This is the upper link of a slim robot arm, two a year, 180 mm between hinges. From the first hinge's axis: a shaft with a 15 mm pilot and a 34 mm flange bolts to the upper face with four M3 on a 24 mm circle and a 4 mm dowel, and brings 12.5 N m. From below, a 12 mm cushioned peg at 25 mm radius, standing 10 mm into the link, must stop it at 93 degrees each way. A bearing housing, 70 mm wide and 30 high, meets the far end at 147 mm with M4 screws at 56 x 15 mm and two dowels. A servo 56 mm wide hangs below, its shaft at 102.5 mm, with M3 screws at 40 x 40 mm and 1.5 mm of slide each way; above it a bearing bracket's jack screw pushes on the housing. Leads are clipped at 72 and 112 mm. Bending reaches 5 N m at mid-link; the nut, 630 mm out, should sag only tenths of a millimetre.

Sag decides the material. The pocketed length is 108 mm, and its two 3 x 30 mm walls alone have 13,500 mm4. In aluminium 5 N m bends that by 0.58 mrad, or 0.3 mm at the nut; printed nylon would give some 12 mm. So I mill it from 6061-T6 and anodise it black.

Pockets from both faces leave 3 mm walls and a 3 mm web. The servo bolts under the web through slots, which let it slide to tighten the belt. The bearing bracket stands in the upper pocket, and a 44 mm gap in the 12 mm end wall lets its jack screw reach the housing.

The root is a 35 mm radius round a reamed 15 mm bore. The stop is a 14 mm wide arc sunk into it from below, closed by 3 mm at the top. Two more pockets lighten the root and leave a wall behind each end of the arc. One pressed dowel takes the torque: 12.5 N m / 12 mm = 1.04 kN.

CAD program (build123d, mm):

```python
"""Link body."""

import math
from typing import NamedTuple
from build123d import *

UPPER = 91
ELBOW = -2
WRIST = 3
TRAVEL = {"roll": (-185, 185), "swing": (-72, 92), "upper arm": (-93, 93), "elbow": (-93, 93), "wrist": (-92, 92)}
PITCH = {3: 0.5, 4: 0.7, 5: 0.8, 6: 1, 8: 1.25}  # ISO metric coarse
CORE = {3: 2.5, 4: 3.3, 5: 4.2, 6: 5, 8: 6.8}
CLEAR = {3: 3.4, 4: 4.5, 5: 5.5, 6: 6.6, 8: 9}
LEAD_IN = 0.5  # chamfer on seats and shaft ends
DOWEL_PLAY = 0.1  # in the holes that slide onto a pair of dowels
TIGHT = 0.02  # comes off a seat that a bearing or a dowel is pressed into
BEARINGS = {6901: (12, 24, 6), 6902: (15, 28, 7), 7202: (15, 35, 11), 6803: (17, 26, 5), 6903: (17, 30, 7), 6003: (17, 35, 10)}
ARC_R = 25
ARC_W = 14
CUSHION_D = 12
BELT_PITCH = 5
SMALL = 20
MIDDLE = 30
SERVO_HUB = (BEARINGS[6903][0], 12)


class Belt(NamedTuple):
    """An endless belt from a driver at the origin to a follower on +x."""

    length: float
    driver: int
    follower: int
    turn: float  # the follower's angle

    @property
    def radii(self):
        return [teeth * BELT_PITCH / (2 * math.pi) for teeth in (self.driver, self.follower)]

    @property
    def centres(self):
        r1, r2 = self.radii
        free = self.length - math.pi * (r1 + r2)
        return (free + math.sqrt(free**2 - 8 * (r2 - r1) ** 2)) / 4

    @property
    def lean(self):
        return math.asin((self.radii[0] - self.radii[1]) / self.centres)

    @property
    def first_tooth(self):
        return (self.centres * math.cos(self.lean) + (math.pi / 2 - self.lean - math.radians(self.turn)) * self.radii[1]) % BELT_PITCH

    @property
    def driver_turn(self):
        return math.degrees(-self.lean - self.first_tooth / self.radii[0])


ARM_BELTS = [Belt(280, SMALL, MIDDLE, UPPER), Belt(255, SMALL, SMALL, ELBOW), Belt(255, SMALL, SMALL, WRIST)]
LINK_L = 180
LINK_W = 70
LINK_T = 30
LINK_WALL = 3
WEB_Z = 17
SERVO_POCKET_X, BELT_POCKET_X, END_WALL, BELT_WAY = 27, 24, 12, 44
POCKET_R = 4.5  # the cutter's corners
ROOT_BRIDGE = 28  # a link's root is hollow round its hub, but for this bridge and a wall at each end of its stop's arc
END_CAP_X = 33
END_SCREWS, END_DOWELS, DOWEL_D, DOWEL_L = (56, 15), (28, 10), 4, 12
SERVO_SLOT, SERVO_SHAFT_WAY = 3, SERVO_HUB[0] + 1
FLANGE_SHAFT = (34, 3, 15)  # flange diameter and thickness, pilot in the link
FLANGE_CIRCLE, FLANGE_DOWEL_TURN = 24, 45  # a dowel between two screws carries the joint's torque
SERVO_HOLES = 40
SERVO_SCREWS = [(x, side * SERVO_HOLES / 2) for x in (-SERVO_HOLES, 0) for side in (-1, 1)]
LINK_CLIPS_X, LINK_CLIP_Z = {-1: (72, 112), 1: (62,)}, 25  # on the upper link's -y wall, and on the lower link's +y wall
HIGH = (Align.CENTER, Align.CENTER, Align.MAX)
X, Y, Z = Vector(1, 0, 0), Vector(0, 1, 0), Vector(0, 0, 1)


def grid(across, along):
    return [(u * across / 2, v * along / 2) for u in (-1, 1) for v in (-1, 1)]


def ring(diameter, count=4):
    return [(diameter / 2 * math.cos(2 * math.pi * k / count), diameter / 2 * math.sin(2 * math.pi * k / count)) for k in range(count)]


class Holes(NamedTuple):
    """One line of a hole table."""

    spots: list
    along: Vector
    d: float
    depth: float
    blind: bool = False
    thread: float = 0
    thread_depth: float = 0
    pitch: float = 0
    sink: float = 0
    fit: str = ""  # "ream" or "bore" for H7, "flat" for a counterbore


def tapped(spots, along, m, depth, blind=False):
    return Holes(spots, along, CORE[m], depth + blind * 2.5 * PITCH[m], blind, m, depth, PITCH[m])


def reamed(spots, along, d, depth, blind=False):
    return Holes(spots, along, d, depth, blind, sink=d + 2 * LEAD_IN, fit="ream")


def cut_holes(table):
    for row in table:
        with Locations(*[Plane(spot, z_dir=-row.along) for spot in row.spots]):
            if row.depth:
                Cylinder(row.d / 2, row.depth, align=HIGH, mode=Mode.SUBTRACT)
            if row.thread:
                Cylinder(row.thread / 2, row.thread_depth, align=HIGH, mode=Mode.SUBTRACT)
            if row.sink:
                Cone(0, row.sink / 2, row.sink / 2, align=HIGH, mode=Mode.SUBTRACT)
            if row.blind:  # the drill's point
                with Locations((0, 0, -row.depth)):
                    Cone(0, row.d / 2, 0.3 * row.d, align=HIGH, mode=Mode.SUBTRACT)


END_SCREW_SPOTS = [(y, LINK_T / 2 + z) for y, z in grid(*END_SCREWS)]
FLANGE_DOWEL = tuple(Vector(FLANGE_CIRCLE / 2, 0).rotate(Axis.Z, FLANGE_DOWEL_TURN))[:2]
END_DOWEL_SPOTS = [(side * END_DOWELS[0] / 2, END_DOWELS[1]) for side in (-1, 1)]
LINK_HOLES = [
    reamed([(0, 0, LINK_T)], -Z, FLANGE_SHAFT[2], LINK_T),
    tapped([(x, y, LINK_T) for x, y in ring(FLANGE_CIRCLE)], -Z, 3, 8.5, blind=True),
    reamed([(*FLANGE_DOWEL, LINK_T)], -Z, DOWEL_D - TIGHT, DOWEL_L - FLANGE_SHAFT[1] + 1, blind=True),
    tapped([(LINK_L - END_CAP_X, y, z) for y, z in END_SCREW_SPOTS], -X, 4, END_WALL + 1),
    Holes([(LINK_L - END_CAP_X, y, z) for y, z in END_DOWEL_SPOTS], -X, DOWEL_D + DOWEL_PLAY, END_WALL, sink=DOWEL_D + 1),
]
LINK_CLIP_HOLES = {side: tapped([(x, side * LINK_W / 2, LINK_CLIP_Z) for x in spots], -side * Y, 4, LINK_WALL) for side, spots in LINK_CLIPS_X.items()}


def stop_arc(middle, travel):
    """The way of a cushion that goes through so many degrees from end to end."""
    sweep = travel - math.degrees((ARC_W - CUSHION_D) / ARC_R)
    with BuildSketch() as way:
        with BuildLine(mode=Mode.PRIVATE):
            arc = CenterArc((0, 0), ARC_R, middle - sweep / 2, sweep)
        SlotArc(arc, ARC_W)
    return way.sketch


def travel_of(joint):
    return TRAVEL[joint][1] - TRAVEL[joint][0]


def servo_slots(link_length, belt):
    with BuildSketch() as slots:
        with Locations((link_length - belt.centres, 0)):
            SlotCenterToCenter(SERVO_SLOT, SERVO_SHAFT_WAY)
            with Locations(*SERVO_SCREWS):
                SlotCenterToCenter(SERVO_SLOT, CLEAR[3])
    return slots.sketch


def root_pockets():
    length = (LINK_W - ROOT_BRIDGE) / 2 - LINK_WALL
    with BuildSketch() as pockets:
        with Locations(*[(BELT_POCKET_X - LINK_WALL - POCKET_R, side * (ROOT_BRIDGE + length) / 2) for side in (-1, 1)]):
            SlotOverall(length, 2 * POCKET_R, rotation=90)
    return pockets.sketch


joint = "upper arm"
root_z = 0
clip_side = -1

end, room = LINK_L - END_CAP_X, LINK_W - 2 * LINK_WALL
with BuildPart() as link:
    with BuildSketch():
        Circle(LINK_W / 2)
        Rectangle(end, LINK_W, align=(Align.MIN, Align.CENTER))
    extrude(amount=LINK_T)
    with BuildSketch():  # servo pocket
        with Locations((SERVO_POCKET_X, 0)):
            RectangleRounded(end - END_WALL - SERVO_POCKET_X, room, POCKET_R, align=(Align.MIN, Align.CENTER))
    extrude(amount=WEB_Z, mode=Mode.SUBTRACT)
    with BuildSketch(Plane.XY.offset(LINK_T)):  # belt pocket
        with Locations((BELT_POCKET_X, 0)):
            RectangleRounded(end - END_WALL - BELT_POCKET_X, room, POCKET_R, align=(Align.MIN, Align.CENTER))
            Rectangle(end - BELT_POCKET_X, BELT_WAY, align=(Align.MIN, Align.CENTER))
    extrude(amount=WEB_Z + LINK_WALL - LINK_T, mode=Mode.SUBTRACT)
    extrude(Pos(0, 0, root_z) * root_pockets(), amount=LINK_T - LINK_WALL, dir=Z, mode=Mode.SUBTRACT)
    extrude(stop_arc(180, travel_of(joint)), amount=LINK_T - LINK_WALL, dir=Z, mode=Mode.SUBTRACT)
    extrude(servo_slots(LINK_L, ARM_BELTS[1]), amount=LINK_T, mode=Mode.SUBTRACT)
    cut_holes([*LINK_HOLES, LINK_CLIP_HOLES[clip_side]])

result = link.part
```
